- Hollow motor shaft of a robot's arm joint; it turns a strain-wave reducer at up to 5,000 rpm with 0.9 N m at peak.
- Datum: the rear face of the wave generator.
- Ahead of it: wave generator, 20 mm bore, 0 to 5.5 mm; a 10 × 15 × 4 bearing round the cable tube, 2.5 to 6.5 mm. Screw heads begin at 7.5 mm.
- Behind it: seal lip for an 18 mm land, 1.5 to 4.5 mm; motor rotor, 17 mm bore, 5 to 12 mm; ball bearing 15 × 24 × 5 from 13 mm; encoder disc with a 15 mm bore, 18 to 19.8 mm.
- A 10 mm cable tube runs through at output speed. A plain bush 10 × 12 × 4 guides it, 13.5 to 17.5 mm behind the datum.
- The output's encoder disc begins at 20.4 mm; its 11.4 mm hub reaches forward to 18 mm.
- Make 600 a year.

Torque hardly matters here: 0.9 N m gives about 1 MPa between rotor and wave generator. Fits, the seal and the press-on order set the shape.

The outside steps down toward the rear: a 22 mm collar, then 20, 18, 17 and 15 mm. The wave generator, rotor, bearing and encoder disc all come on from behind and pass over smaller seats. The collar stops the wave generator.

The bore is 11 mm, so the cable tube turns with 0.5 mm of room all round. At the front it opens to 15 mm for the nose bearing, which sits inside the wave generator's seat and saves length. A plain floor to the bearing's seat would reach in to 11 mm and overlap the bearing's 12.4 mm inner ring by 0.7 mm all round. That ring turns with the cable tube, so the floor would rub on it at up to 5,000 rpm. The floor therefore has a recess 13 mm across and 0.5 mm deep, which leaves the outer ring a shoulder 1 mm high. At the rear the bore opens to 12 mm for the bush and leaves a 1.5 mm wall.

The shaft is 26.5 mm long, turned from 42CrMo4 and hardened, because the seal rubs on it at 4.7 m/s. The outer seats and the seal's land are ground in one setting, so they run true together. The seats of the nose bearing and the bush open at opposite ends, so each is trued to them in a setting of its own.

The part in CadQuery (millimetres):

```python
"""Arm rotor shaft. z = 0 is the drive's output face; the brief's datum lies at z = -27, and the rear is toward -Z."""

import cadquery as cq

PRESS = 0.02
SNUG = 0.02
MOTOR, SHIELD = 27, 40
JOURNAL = 15
NOSE_RACE, NOSE_W, WAVE_SEAT, WAVE_W = 15, 4, 20, 5.5  # bearing 6700, inside the wave generator's seat
NOSE_RELIEF, RELIEF_DEPTH = 13, 0.5  # recess that keeps the seat's floor off that bearing's inner ring
SEAL_LAND = 18
SEAL_W = 3
BAFFLE_T = 1
BAFFLE_GAP = 0.5
GEAR_SEAT = 17
SHAFT_BORE = 11
TAIL_BUSH = 12
BUSH_SEAT = 0.5
SHAFT_END = 7
CHAMFER = 0.3

journal, seat, wave = JOURNAL + PRESS / 2, GEAR_SEAT + 2 * PRESS, WAVE_SEAT + PRESS
race = NOSE_RACE + SNUG

nose = WAVE_W + 1 - MOTOR  # the front face of the rotor's front bearing
floor = nose - NOSE_W
baffle_face = -MOTOR - BAFFLE_GAP
rotor_at = baffle_face - BAFFLE_T - SEAL_W - BAFFLE_GAP
tail, bush_at = -SHIELD - SHAFT_END, -SHIELD - BUSH_SEAT

# corners (diameter, z)
profile = [
    (SHAFT_BORE, floor - RELIEF_DEPTH),
    (NOSE_RELIEF, floor - RELIEF_DEPTH),
    (NOSE_RELIEF, floor),
    (race, floor),
    (race, nose - CHAMFER),
    (race + 2 * CHAMFER, nose),
    (WAVE_SEAT + 2, nose),
    (WAVE_SEAT + 2, nose - 1),
    (wave, nose - 1),
    (wave, -MOTOR + CHAMFER),
    (wave - 2 * CHAMFER, -MOTOR),
    (SEAL_LAND, -MOTOR),
    (SEAL_LAND, rotor_at),
    (seat, rotor_at),
    (seat, -SHIELD + CHAMFER),
    (seat - 2 * CHAMFER, -SHIELD),
    (journal, -SHIELD),
    (journal, tail + CHAMFER),
    (journal - 2 * CHAMFER, tail),
    (TAIL_BUSH + 2 * CHAMFER, tail),
    (TAIL_BUSH, tail + CHAMFER),
    (TAIL_BUSH, bush_at),
    (SHAFT_BORE, bush_at),
]

result = (
    cq.Workplane("XZ")
    .polyline([(d / 2, z) for d, z in profile])
    .close()
    .revolve(360, (0, 0), (0, 1))
)
```
